Closes one track drive of a pool robot and holds the outer ends of both roller axles. Datum: x out from the robot's centre, y along it, z from the floor, mm.
- Chassis posts end at x 203, each with a hole for a 4.2 screw: (y ±110, z 37), 9.6 across, and (±65, 95).
- On the upper posts touch only the bearings' inner rings, 14.8 across, also at x 203.
- The posts' spacing may differ from your part by 0.33 %.
- Axles: 12 across, 2 mm end chamfer, ends at x 231, y ±202, z 51. The track pulls each inward with up to 450 N, and 4 mm off its place before assembly.
- Drive pulley: ends at x 211, y 0, z 105, with a 10.8 mm recess narrowing to 10.2, 28 deep. Steady it and keep it in.
- Wheels reach x 215.7 below z 88.
- Track: x 187 to 211, up to z 134 over the pulley.
- Chassis wall beside the drive: x 178, with ribs out to x 185 at y ±10.2 and less.
- Bumper above z 146.
- Sun, pool water, knocks. 40,000 a year.

0.33 % over the 220 mm between the low posts is 0.73 mm, so two round sockets would often not go on. Only one is round, 9.75 mm, and places the cover. The other is a slot along y with 0.7 mm more each way, which keeps it level. The three screw holes away from the round socket are slotted likewise, 4.6 x 6 mm, and the wells leave room for the heads to follow.

The axle sockets start as 18 mm funnels. With the axle's chamfer they catch an end up to 5 mm off, so the assembler doesn't have to pull against the track.

A hollow 10 mm stub enters the pulley, and its shoulder stops 0.5 mm from the pulley's end. The upper bosses are 13.5 mm across, so they bear on the inner rings alone.

The cover is injection moulded in ASA for sun and knocks, with a 2.5 mm wall. Its face lies at x 233, with a round nose over each axle end.

The part in CadQuery (millimetres):

```python
"""Side cover."""

import math
import cadquery as cq

DRAFT = 1
WALL = 2.5
FAR = 600
BIG_CLEAR = 4.6
AXLE_Y, AXLE_Z = 202, 51
AXLE_D = 12
AXLE_HALF = 231
FUNNEL_D, FUNNEL_L = 18, 6  # catches an axle end 5 off its place; the stretched track pulls it 4
TRACK_X = 187
TRACK_W = 24
DRIVE_Z, GUIDE_Y, GUIDE_Z = 105, 65, 95
STUB_D = 10
COVER_X, COVER_RIM_X, GUARD_X, HUMP_X, GUARD_Z, HUMP_Y = 233, 216, 197, 181, 88.6, 128
COVER_OUTLINE = [(214, 20, 14), (214, 92, 11), (138, 93, 40), (62, 140, 70)]
COVER_EDGE_R, NOSE_R, NOSE_X = 9, 30, 235
LOW_SCREW_Y = 110
LOW_SCREW_Z = 37
POST_END_X = 203
COVER_WELL_D = 10
POST_TIP_D, POST_SOCKET, POST_PLAY, POST_LEAD = 9.6, 4, 0.15, 0.8  # the two low posts locate the cover, one in a round socket and one in a slot
COVER_SLIDE = 0.7  # each way, in that slot and in the three screw holes away from the round socket: cover and chassis shrink unequally
COVER_SCREWS = [(s * y, z) for y, z in ((GUIDE_Y, GUIDE_Z), (LOW_SCREW_Y, LOW_SCREW_Z)) for s in (1, -1)]
SLOT_POST, ROUND_POST = COVER_SCREWS[2:]
AXLES = [(AXLE_Y, AXLE_Z), (-AXLE_Y, AXLE_Z)]
PIVOT_RIBS = 4
PIVOT_RIB_PITCH = 6
PIVOT_RIB_X = (185, 190)
SLOPE = math.tan(math.radians(DRAFT))


def across(part, x, places):
    """Copies of a part at each (y, z), turned so that its z points to the right."""
    return cq.Workplane().newObject(
        [part.val().moved(cq.Location((x, y, z), (0, 1, 0), 90)) for y, z in places]
    )


def peg(d, h, draft=DRAFT):
    """A round boss or core pin, d across at z = 0, that narrows toward z = h."""
    tip = d / 2 - abs(h) * math.tan(math.radians(draft))
    return turned([(0, 0), (d / 2, 0), (tip, h), (0, h)])


def oblong(d, slide, h, draft=0):
    """A boss or core pin like a peg, drawn out along y by so much each way."""
    return cq.Workplane().slot2D(d + 2 * slide, d, 90).extrude(h, taper=draft)


def bore(d, z0, z1):
    return turned([(0, z0), (d / 2, z0), (d / 2, z1), (0, z1)])


def turned(profile):
    return cq.Workplane("XZ").polyline(profile).close().revolve(360, (0, 0, 0), (0, 1, 0))


def cover_body(inset=0):
    """The right side cover as a solid, before its rim is trimmed."""
    x = COVER_X - inset
    corners = COVER_OUTLINE + [(-y, z, r) for y, z, r in COVER_OUTLINE[::-1]]
    face = cq.Face.makeFromWires(cq.Wire.makePolygon([cq.Vector(x, y, z) for y, z, _ in corners], close=True))
    for y, z, r in corners:
        corner = min(face.Vertices(), key=lambda v: (v.Center() - cq.Vector(x, y, z)).Length)
        face = face.fillet2D(r, [corner])
    outline = face.outerWire()
    if inset:
        outline = outline.offset2D(-inset)[0]

    depth = x - HUMP_X + 5
    foot = outline.offset2D(depth * math.tan(math.radians(0.7)))[0].moved(cq.Location((-depth, 0, 0)))
    body = (
        cq.Workplane(obj=cq.Solid.makeLoft([outline, foot], True))
        .faces(">X").edges().fillet(COVER_EDGE_R - inset)
    )
    nose = (
        peg(2 * (NOSE_R - inset), COVER_RIM_X - NOSE_X - 3, -DRAFT)
        .faces(">Z").edges().fillet(6 - inset)
    )
    return body.union(across(nose, NOSE_X - inset, AXLES))


def cover_trim():
    """What is left open for the track, the wheels and the chassis."""
    tip, r = COVER_OUTLINE[0][0] + 1, 12
    notch_x, notch_y = PIVOT_RIB_X[0] + 0.5, PIVOT_RIBS * PIVOT_RIB_PITCH / 2
    bend = r * math.sqrt(0.5)
    side = (
        cq.Workplane()
        .moveTo(notch_x, 0)
        .lineTo(notch_x, notch_y)
        .lineTo(HUMP_X, notch_y + 3)
        .lineTo(HUMP_X, HUMP_Y - 14)
        .lineTo(GUARD_X, HUMP_Y)
        .lineTo(GUARD_X, tip - r)
        .threePointArc((GUARD_X + r - bend, tip - r + bend), (GUARD_X + r, tip))
        .lineTo(GUARD_X + r, FAR / 2)
        .lineTo(0, FAR / 2)
        .lineTo(0, 0)
        .close()
        .extrude(FAR / 3)
        .mirror("XZ", union=True)
    )
    return side.union(cq.Workplane().box(COVER_RIM_X, FAR, GUARD_Z, centered=(False, True, False)))


def cover_wells():
    well = peg(COVER_WELL_D - 0.5, 32, -0.6).union(bore(BIG_CLEAR, -WALL - 0.1, 1))
    slots = across(
        oblong(BIG_CLEAR, COVER_SLIDE, WALL + 1),
        POST_END_X - 0.1,
        [place for place in COVER_SCREWS if place != ROUND_POST],
    )
    return across(well, POST_END_X + WALL, COVER_SCREWS).union(slots)


r, socket_x = (POST_TIP_D + POST_PLAY) / 2, POST_END_X - POST_SOCKET
cover = cover_body().cut(cover_body(WALL)).cut(cover_trim())
cover = cover.union(across(peg(COVER_WELL_D + 3.5, COVER_X - POST_END_X - 1, -0.6), POST_END_X, COVER_SCREWS))

# the round socket places the cover and takes the track's pull
socket = turned([(0, 0), (r + POST_LEAD, 0), (r + 0.05, POST_LEAD), (r, POST_SOCKET), (0, POST_SOCKET)])
cover = (
    cover
    .union(across(peg(POST_TIP_D + 4, COVER_X - socket_x - 1, -0.6), socket_x, [ROUND_POST]))
    .cut(across(socket, socket_x, [ROUND_POST]))
)

# the slot points at the round socket and keeps the cover level
cover = (
    cover
    .union(across(oblong(POST_TIP_D + 4, COVER_SLIDE, COVER_X - socket_x - 1, -0.6), socket_x, [SLOT_POST]))
    .cut(across(oblong(2 * (r + POST_LEAD), COVER_SLIDE, POST_LEAD, 45), socket_x, [SLOT_POST]))
    .cut(across(oblong(2 * (r + POST_SOCKET * SLOPE), COVER_SLIDE, POST_SOCKET, DRAFT), socket_x, [SLOT_POST]))
)

# axle sockets
axle_end = AXLE_HALF - COVER_RIM_X + 0.5
funnel = turned([
    (0, 0),
    (FUNNEL_D / 2, 0),
    (AXLE_D / 2 + 0.15, FUNNEL_L),
    (AXLE_D / 2 + 0.05, axle_end),
    (0, axle_end),
])
cover = (
    cover
    .union(across(peg(FUNNEL_D + 2.5, NOSE_X - COVER_RIM_X - 2.2, -0.6), COVER_RIM_X, AXLES))
    .cut(across(funnel, COVER_RIM_X, AXLES))
)

# stub that steadies the pulley
stub = turned([
    (2.8, 0),
    (STUB_D / 2 - 0.6, 0),
    (STUB_D / 2, 0.6),
    (STUB_D / 2 + 0.17, TRACK_W - 9.5),
    (STUB_D / 2 + 1.2, TRACK_W - 9.5),
    (STUB_D / 2 + 1.4, COVER_X - TRACK_X - 11),
    (2.4, COVER_X - TRACK_X - 11),
])
cover = cover.union(across(stub, TRACK_X + 10, [(0, DRIVE_Z)]))

result = cover.cut(cover_wells())
```
